- Water spilt while a scrubber's dirty-water tank is rinsed lands on a level steel deck. This part must hold it there and lead it off the deck's rear edge.
- Datum: centre of the tank's neck on the deck's top face; x outward, y rearward.
- Neck: 180 (x) × 200 (y) mm, corner radius 40. The deck's opening stands 2.5 mm off it all round, with a foam seal below.
- Deck edge: an arc of radius 298 about x −122.5, y −76.
- Below and behind the deck, live battery sockets and a plug reach out to x −33. No water may fall there.
- Keep clear of a mast whose near face is at x −110, blower mounts that reach back to y −118, a level probe's 28 mm hole in the deck at x −82, y −117, and two hooks that pass 17 mm above the deck at the neck's front corners. The hooks' feet stand on the deck 10 mm outside those corners, and may touch the part.
- A 16 mm pillar stands at x 0, y 120, inside the wet area. So do the two M6 nuts of a U-bolt, at x ±22, y 159, over 6.6 mm holes through the deck.
- Load: none but splashing and wiping.
- 100 a year.

A low wall round three sides, open to the rear, does the job. It is a strip of 2 mm S235, laser cut, rolled at three corners, seal-welded to the deck and coated with it.

It stands 8 mm outside the neck, and its two front corners have an inner radius of 48 mm, concentric with the neck's 40. The height is 15 mm, which passes 2 mm under the hooks. Outside, the hooks' feet touch it, and the probe's hole is only 1.4 mm away at the inner front corner. So the weld runs along its inner face, where 5.5 mm of deck is left beside the opening.

The legs differ. The outer one ends at y 120, 2 to 5 mm short of the deck's edge; what slips round its end falls still farther from the battery. The inner one runs on to y 176, behind the pillar, then turns outward in a wing that ends at x 35, at the edge. Without that wing the water would run off straight above the battery's plug. With it, the water leaves between x 35 and x 99, at least 68 mm to the side of them.

The rim leaves one way through: the U-bolt's two holes lie inside the wet area, and what seeps through them can reach the battery's plug. So the U-bolt's designer is asked to have both nuts bedded in sealant as they are fitted on the coated deck. It fills the 0.3 mm round each leg and the joint under its nut, and is renewed whenever a nut is undone.

The model, in FreeCAD:

```python
"""Hatch rim. The origin is at half its height, 7.5 mm above the deck's top face."""

import math
import FreeCAD as App
import Part
from FreeCAD import Vector

HATCH_W = 180
HATCH_L = 200
HATCH_CORNER = 40
RIM_GAP = 8
RIM_T = 2
RIM_H = 15
HATCH_RIM_LEGS = (176, 120)
HATCH_RIM_WING = 134
RIM_WING_BEND = 30


def folded(thickness, points, radii):
    """The section of a bent sheet, from the corners of its middle line and the inner radius at each."""
    points = [Vector(x, y, 0) for x, y in points]
    ways = [(b - a).normalize() for a, b in zip(points, points[1:])]
    lefts = [Vector(-w.y, w.x, 0) for w in ways]
    sides, ends = [], []
    for out in (thickness / 2, -thickness / 2):
        edges = []
        at = start = points[0] + lefts[0] * out
        for k, inner in enumerate(radii):
            hand = math.copysign(1, ways[k].cross(ways[k + 1]).z)
            middle = inner + thickness / 2
            setback = middle * math.tan(ways[k].getAngle(ways[k + 1]) / 2)
            centre = points[k + 1] - ways[k] * setback + lefts[k] * (hand * middle)
            a, b, c = [centre + left * (out - hand * middle) for left in (lefts[k], (lefts[k] + lefts[k + 1]).normalize(), lefts[k + 1])]
            edges += [Part.LineSegment(at, a).toShape(), Part.Arc(a, b, c).toShape()]
            at = c
        end = points[-1] + lefts[-1] * out
        edges.append(Part.LineSegment(at, end).toShape())
        sides.append(edges)
        ends.append((start, end))
    first, last = [Part.LineSegment(a, b).toShape() for a, b in zip(*ends)]
    return Part.Face(Part.Wire(sides[0] + [last] + sides[1][::-1] + [first]))


width = HATCH_W
length = HATCH_L
corner = HATCH_CORNER + RIM_GAP
legs = HATCH_RIM_LEGS
wing = HATCH_RIM_WING

x, y = width / 2 + RIM_GAP + RIM_T / 2, length / 2 + RIM_GAP + RIM_T / 2
section = folded(RIM_T, [(wing - x, legs[0]), (-x, legs[0]), (-x, -y), (x, -y), (x, legs[1])], [RIM_WING_BEND, corner, corner])
section.translate(Vector(0, 0, -RIM_H / 2))
rim = section.extrude(Vector(0, 0, RIM_H))

result = rim
Part.show(result)
```
